This part closes the front of a home battery's inverter and carries its display. Millimetres, from the middle of the joint's lower edge.

- Joint with the cast shell: 540 x 443 outside, foam gasket, IP55. M4 bolts come from behind, 259 to either side, at heights 18, 120, 222 and 390. Top and bottom have none, yet must stay shut.
- Smoked plastic fascia: 2.5 thick on 0.8 tape, up to 532.4 wide. It runs from 259.3 up and over the top edge, in an 18 radius. It must lie flush, with at least 0.8 free at each end for heat.
- Display: window 198 x 52, centred at height 346. Its board, 226 x 60, has M3 screws at ±107 and ±22 from there, and lies 5 behind the tape.
- Earth lead: M5, inside, 200 left, 352 high.
- Depth: at most 90 ahead of the joint.
- 20,000 a year.

Curved top, recess, bosses and a stiff rim in one piece call for a casting, and 20,000 a year pays for the die. I use A380 with walls of 3.2 mm and 1° of draft. The rim is milled flat for the gasket, and the cover is powder coated, except on the earth boss's face, where the lug needs bare metal, and in all the tapped holes, which the powder would clog.

The gasket pushes on top and bottom edges that span 518 mm between bolts. There the cover's depth is its stiffness: its walls turn back 26 mm below and 37 mm at the upper part, which stands 11 mm proud. Ribs 4 mm high, 80 x 70 mm apart, stiffen the flat lower face.

The fascia's recess is 2.5 + 0.8 = 3.3 mm deep, so the fascia lies flush. It is 534 mm wide at its narrowest, which gives the 0.8 mm at each end.

The metal enters through a sprue low in the recess. It is drilled out to 25 mm afterwards; the tape seals the hole and the fascia hides it. Low bosses set the display board's distance, and a taller one takes the earth screw.

The part in FreeCAD (millimetres):

```python
"""Front cover. x and z start at the brief's datum; the joint lies at y = -148.75, and the front faces -y."""

import math

import FreeCAD as App
import Part
from FreeCAD import Vector


def corners(u, v, centre=(0, 0)):
    return [(centre[0] + a * u, centre[1] + b * v) for a in (-1, 1) for b in (-1, 1)]


def spaced(count, pitch):
    return [(k - (count - 1) / 2) * pitch for k in range(count)]


def shifted(points, u, v):
    return [(a + u, b + v) for a, b in points]


def slant(degrees):
    return math.tan(math.radians(degrees))


WIDTH, DEPTH, CORNER_R = 540, 350, 8
INVERTER_H = 443
DRAFT, ROOT_R, CAST_R = 1, 0.6, 1  # degrees; inside corners at the roots of the bolts' bosses, and elsewhere
FRONT_SEAM = -148
COVER_GAP = 1.5
COVER_BACK = FRONT_SEAM - COVER_GAP / 2
COVER_WALL = 3.2
CORE_DRAFT = 0.6
RIB_DRAFT = 5
COVER_BOSS, COVER_BOLTS = 7, [(s * 259, z) for s in (-1, 1) for z in (18, 120, 222, 390)]  # the bolts come from behind
EARTH_BOSS_D = 11
EARTH_BOSS_H = 12
EARTH_TAPPED = 10.5
COVER_EARTH = (-200, 352)
POD_FACE, POD_BOTTOM, POD_CORNER, POD_TOP_R = -186, 256, 9, 18
COVE = [(242, -DEPTH / 2), (248, -176.5), (253, -180.5), (POD_BOTTOM, POD_FACE)]  # height, face
FASCIA_T = 2.5
FASCIA_RIM = 3
TAPE_T = 0.8
RECESS = FASCIA_T + TAPE_T
COVER_RIB, COVER_RIB_X, FACE_RIB_Z, POD_RIB_Z = (2, 4), spaced(7, 80), [125 + z for z in spaced(4, 70)], (296, 408)  # width and height; places
COVER_ROOM_R, COVER_SLOPES = 2, (DRAFT, 1.4, 7.2)  # inside: of the sides, the floor and the roof
SPRUE_EYE, SPRUE_AT = 25, (0, 274)  # behind the fascia
DISPLAY_Z, DISPLAY_WINDOW = 346, (198, 52, 3)
DIFFUSER_T = 0.25
MASK_DEPTH = 4.75
DISPLAY_BOARD, DISPLAY_HOLES = (226, 60), corners(107, 22)
DISPLAY_BOARD_Y = POD_FACE + RECESS + DIFFUSER_T + MASK_DEPTH
POD_INSIDE = POD_FACE + RECESS + COVER_WALL


def outline(points):
    """A closed wire through (x, y, z) or (x, y, z, corner radius)."""
    stops = []
    for before, point, after in zip(points[-1:] + points[:-1], points, points[1:] + points[:1]):
        corner = Vector(*point[:3])
        if len(point) == 3:
            stops.append((corner, None, corner))
            continue
        r = point[3]
        a = (Vector(*before[:3]) - corner).normalize()
        b = (Vector(*after[:3]) - corner).normalize()
        half = a.getAngle(b) / 2
        reach = r / math.tan(half)
        middle = corner + (a + b).normalize() * (r / math.sin(half) - r)
        stops.append((corner + a * reach, middle, corner + b * reach))
    edges = []
    for (start, middle, end), following in zip(stops, stops[1:] + stops[:1]):
        if middle is not None:
            edges.append(Part.Arc(start, middle, end).toShape())
        edges.append(Part.makeLine(end, following[0]))
    return Part.Wire(edges)


def span(y, u0, u1, v0, v1, r=0):
    """A rectangle in x, z."""
    corner = (r,) if r else ()
    return outline([(u, y, v) + corner for u, v in ((u0, v0), (u1, v0), (u1, v1), (u0, v1))])


def drafted(y, depth, taper, u0, u1, v0, v1, r=0):
    """A block from a rectangle toward the front, narrowing by its taper."""
    grow = -abs(depth) * slant(taper)
    end = span(y - depth, u0 - grow, u1 + grow, v0 - grow, v1 + grow, r + grow if r else 0)
    return Part.makeLoft([span(y, u0, u1, v0, v1, r), end], True, True)


def across(points):
    """A profile in y, z, right across the cover."""
    return Part.Face(outline([(-WIDTH,) + tuple(p) for p in points])).extrude(Vector(2 * WIDTH, 0, 0))


def feet(piece, y):
    """The edges round the ribs and bosses that stand on a piece's faces in this plane."""
    floors = [f for f in piece.Faces if abs(f.BoundBox.YMin - y) < 0.01 and abs(f.BoundBox.YMax - y) < 0.01]
    return [e for f in floors for wire in f.Wires if not wire.isSame(f.OuterWire) for e in wire.Edges]


def cover_pad(y, x, z):
    """A section of the boss for one of the cover's bolts, tied to the wall by a rib."""
    grow = (COVER_BACK - y) * slant(CORE_DRAFT)
    boss, rib, end, root = COVER_BOSS / 2 + grow, 2.5 / 2 + grow, 14 + grow, 1.5 * CAST_R - grow
    reach, v = boss + root, rib + root
    u = math.sqrt(reach ** 2 - v ** 2)  # centre of the root's radius
    touch_u, touch_v = u * boss / reach, v * boss / reach
    toward = Vector(-u / reach, -v / reach - 1, 0).normalize()
    mid_u, mid_v = u + root * toward.x, v + root * toward.y

    def at(a, b):
        return Vector(x + math.copysign(a, x) if a >= 0 else x - math.copysign(-a, x), y, z + b)

    return Part.Wire([
        Part.Arc(at(touch_u, touch_v), at(-boss, 0), at(touch_u, -touch_v)).toShape(),
        Part.Arc(at(touch_u, -touch_v), at(mid_u, -mid_v), at(u, -rib)).toShape(),
        Part.makeLine(at(u, -rib), at(end, -rib)),
        Part.makeLine(at(end, -rib), at(end, rib)),
        Part.makeLine(at(end, rib), at(u, rib)),
        Part.Arc(at(u, rib), at(mid_u, mid_v), at(touch_u, touch_v)).toShape(),
    ])


def cover_plan(z, face, inset=0):
    """The front cover's outline seen from above, with its draft and its two round corners."""
    x, spare = WIDTH / 2 - inset, 2  # runs on behind the back, which is trimmed later
    wide = x + spare * slant(DRAFT)
    narrow = x - (COVER_BACK - face) * slant(DRAFT)
    r = CORNER_R - inset
    return outline([(wide, COVER_BACK + spare, z), (-wide, COVER_BACK + spare, z), (-narrow, face, z, r), (narrow, face, z, r)])


def pod_profile(inset, top_inset=None):
    """The pod seen from the side: its face curves over into the top."""
    top = INVERTER_H - (COVER_BACK - POD_FACE) * slant(DRAFT)
    return across([(POD_FACE + inset, -1), (POD_FACE + inset, top - inset, POD_TOP_R - inset), (COVER_BACK, INVERTER_H - (top_inset or inset)), (COVER_BACK, -1)])


def cover_core(y):
    """A section of the die's core, which rounds the cover's inside corners."""
    sides, floor, roof = (COVER_WALL - 0.02 + (COVER_BACK - y) * slant(slope) for slope in COVER_SLOPES)
    return span(y, sides - WIDTH / 2, WIDTH / 2 - sides, floor, INVERTER_H - roof, COVER_ROOM_R)


def rib_grid(y, xs, zs):
    """Crossed ribs on the inside of the cover, on a skin that lies in its wall."""
    w, height = COVER_RIB
    skin = Part.makeBox(xs[-1] - xs[0] + 4 * w, COVER_WALL / 2, zs[-1] - zs[0] + 4 * w, Vector(xs[0] - 2 * w, y - COVER_WALL / 2, zs[0] - 2 * w))
    block = drafted(y + height, height, -RIB_DRAFT, xs[0] - w / 2, xs[-1] + w / 2, zs[0] - w / 2, zs[-1] + w / 2, 2 * w)
    grid = skin.fuse(block).removeSplitter()
    grid = grid.makeFillet(CAST_R, feet(grid, y))
    cells = []
    for x0, x1 in zip(xs, xs[1:]):
        for z0, z1 in zip(zs, zs[1:]):
            cell = drafted(y + height, height, RIB_DRAFT, x0 + w / 2, x1 - w / 2, z0 + w / 2, z1 - w / 2, w)
            cells.append(cell.makeFillet(CAST_R, [e for e in cell.Edges if abs(e.CenterOfMass.y - y) < 1e-4]))
    return grid.cut(cells)


def cover_room(face, cove_foot, above):
    """The space inside the cover, round the bosses for its bolts."""
    half, wall = WIDTH / 2, COVER_WALL
    room = Part.Face(cover_plan(0, face + wall, wall)).extrude(Vector(0, 0, above))
    pod = drafted(face + wall, face + wall - POD_INSIDE, 3, CORNER_R + 1 - half, half - CORNER_R - 1, cove_foot, above)
    room = room.fuse(pod).removeSplitter()
    floor = POD_BOTTOM + 4
    pocket = Part.Face(cover_plan(floor, POD_INSIDE, wall)).extrude(Vector(0, 0, above - floor))
    pocket = pocket.makeFillet(CAST_R, [e for e in pocket.Edges if abs(e.CenterOfMass.z - floor) < 1e-4])
    room = room.fuse(pocket).removeSplitter()

    slope = [(COVER_BACK, wall), (face + wall, wall + 0.6, 1.5), (face + wall, cove_foot + 3), (POD_INSIDE, POD_BOTTOM + 2), (POD_INSIDE, above), (COVER_BACK, above)]
    room = room.common(across(slope))
    room = room.common(pod_profile(RECESS + wall, wall))
    room = room.common(Part.makeLoft([cover_core(COVER_BACK), cover_core(POD_FACE)], True, True))

    room = room.cut([Part.makeLoft([cover_pad(COVER_BACK, x, z), cover_pad(POD_FACE, x, z)], True, True) for x, z in COVER_BOLTS])
    # where the bosses and their ribs meet the walls, but not the edges along the bosses
    roots = [
        e for e in room.Edges
        if e.CenterOfMass.y < COVER_BACK - 1
        and any(abs(e.BoundBox.ZMin - z) < 5 and abs(e.BoundBox.ZMax - z) < 5 for x, z in COVER_BOLTS)
        and (abs(e.CenterOfMass.x) > 265 or e.BoundBox.YLength < 15)
    ]
    return room.makeFillet(ROOT_R, roots)


def fascia_recess():
    x = WIDTH / 2 - FASCIA_RIM
    recess = drafted(POD_FACE + POD_TOP_R - 2, POD_TOP_R, -DRAFT, -x, x, POD_BOTTOM + FASCIA_RIM, INVERTER_H + 10, POD_CORNER - FASCIA_RIM)
    recess = recess.cut(pod_profile(RECESS))
    floor = [e for e in recess.Edges if e.BoundBox.XLength > WIDTH - 30 and e.CenterOfMass.y > POD_FACE and e.CenterOfMass.z < INVERTER_H]
    floor.sort(key=lambda e: e.CenterOfMass.z)
    return recess.makeFillet(TAPE_T, [floor[0], floor[-1]])


def cover_casting():
    """The plain face, the cove, and the pod with the fascia's recess."""
    half, wall = WIDTH / 2, COVER_WALL
    (cove_foot, face), above = COVE[0], INVERTER_H + POD_CORNER + 1

    cover = Part.Face(cover_plan(-1, face)).extrude(Vector(0, 0, cove_foot + 1))
    cover = cover.fuse(Part.makeLoft([cover_plan(z, y) for z, y in COVE], True, False, False, 8))
    cover = cover.fuse(Part.Face(cover_plan(POD_BOTTOM, POD_FACE)).extrude(Vector(0, 0, 2 * POD_CORNER))).removeSplitter()
    cover = cover.fuse(drafted(COVER_BACK, COVER_BACK - POD_FACE, DRAFT, -half, half, POD_BOTTOM, above, POD_CORNER)).removeSplitter()
    cover = cover.common(pod_profile(0)).removeSplitter()
    back, front = COVER_BACK + 5, POD_FACE - 5
    cover = cover.cut(across([(back, (COVER_BACK - back) * slant(DRAFT)), (front, (COVER_BACK - front) * slant(DRAFT)), (front, -5), (back, -5)]))

    cover = cover.cut(cover_room(face, cove_foot, above))
    cover = cover.cut(fascia_recess())

    height = DISPLAY_BOARD_Y - POD_INSIDE
    bosses = [Part.makeCone(4, 4 - height * slant(4), height, Vector(x, POD_INSIDE, z), Vector(0, 1, 0)) for x, z in shifted(DISPLAY_HOLES, 0, DISPLAY_Z)]
    x, z = COVER_EARTH
    bosses.append(Part.makeCone(EARTH_BOSS_D / 2, EARTH_BOSS_D / 2 - EARTH_BOSS_H * slant(2), EARTH_BOSS_H, Vector(x, POD_INSIDE, z), Vector(0, 1, 0)))
    cover = cover.fuse(bosses).removeSplitter()
    cover = cover.makeFillet(CAST_R, feet(cover, POD_INSIDE))

    cover = cover.fuse(rib_grid(face + wall, COVER_RIB_X, FACE_RIB_Z)).removeSplitter()
    cover = cover.fuse(rib_grid(POD_INSIDE, [x for x in COVER_RIB_X if abs(x) > DISPLAY_BOARD[0] / 2], POD_RIB_Z)).removeSplitter()

    w, h, r = DISPLAY_WINDOW
    return cover.cut(drafted(POD_FACE + RECESS, -wall, -4, -w / 2, w / 2, DISPLAY_Z - h / 2, DISPLAY_Z + h / 2, r))


# start, diameter, places, depth toward the front
COVER_HOLES = [
    (DISPLAY_BOARD_Y, 3, shifted(DISPLAY_HOLES, 0, DISPLAY_Z), DIFFUSER_T + MASK_DEPTH),
    (COVER_BACK, 4, COVER_BOLTS, 12),
    (POD_INSIDE + EARTH_BOSS_H, 5, [COVER_EARTH], EARTH_TAPPED),
    (POD_FACE, SPRUE_EYE, [SPRUE_AT], -RECESS - 2 * COVER_WALL),
]
blank = cover_casting()
holes = [
    Part.makeCylinder(d / 2, abs(depth), Vector(x, y, z), Vector(0, -depth, 0))
    for y, d, at, depth in COVER_HOLES
    for x, z in at
]

result = blank.cut(holes).removeSplitter()
Part.show(result)
```
